A sliding machine head must not run off the end of its rails. Design the plate that closes the rails and stops the head; the same part should fit both ends of the machine, so 600 a year.

It bolts to a vertical end face through two level M8 tapped holes, 130 apart. Their midpoint is the datum. The end face reaches 11 above the holes and 64 below. Rail axes are 44 above, 66 in front and 71 behind; the rails end 1 mm inside the face.

The head arrives on two blocks, each 60 wide, centred on the rails, from 26 to 71 above the holes. A rubber strip 100 × 16 × 5, centred 44 above, will be stuck on the inside to meet both blocks.

The head weighs 44 kg and is pushed by hand at 0.3 m/s. Another bracket begins 99 in front of the datum.

The head brings 0.5 × 44 × 0.3² = 2 J. If the rubber gives 2 mm, the force peaks at about 2 kN, 44 mm above the bolts.

A flat plate of 6 mm S235 carries that. It is 192 mm wide, and less two 9 mm holes its section modulus is 174 × 6² / 6 = 1,044 mm³, so the stress at the bolt line is 88,000 / 1,044 = 84 MPa.

The plate is 82 mm high. It reaches 58 mm above the bolts, which backs the whole rubber strip, and 24 mm below them, where its lower edge bears on the end face. About that edge the bolts pull 2,000 × 68 / 24 = 5.7 kN between them, which two M8 hold easily.

It ends 3 mm short of the bracket in front. The holes are symmetrical, so one part serves both ends. Laser cut, tumbled, powder coated.

The model, in CadQuery:

```python
"""Rail end plate.

The origin is the middle of its lower inside edge, 24 below the midpoint of the bolts; x points out of the machine, z up.
RAIL_END_Z and SIDE_BOLT_Z are heights above the floor.
"""

import cadquery as cq

RAIL_END_L = 192
RAIL_END_Z = 770
RAIL_END_H = 82
RAIL_END_T = 6
RAIL_END_R = 3
RAIL_END_BOLTS, SIDE_BOLT_Z = 130, 794
CLEAR = {3: 3.4, 4: 4.5, 5: 5.5, 6: 6.6, 8: 9, 12: 13}
SIDES = (-1, 1)

result = (
    cq.Workplane("YZ")
    .center(0, RAIL_END_H / 2)
    .rect(RAIL_END_L, RAIL_END_H)
    .extrude(RAIL_END_T)
    .edges("|X")
    .fillet(RAIL_END_R)
)

bolts = (
    cq.Workplane("YZ")
    .pushPoints([(s * RAIL_END_BOLTS / 2, SIDE_BOLT_Z - RAIL_END_Z) for s in SIDES])
    .circle(CLEAR[8] / 2)
    .extrude(RAIL_END_T)
)

result = result.cut(bolts)
```
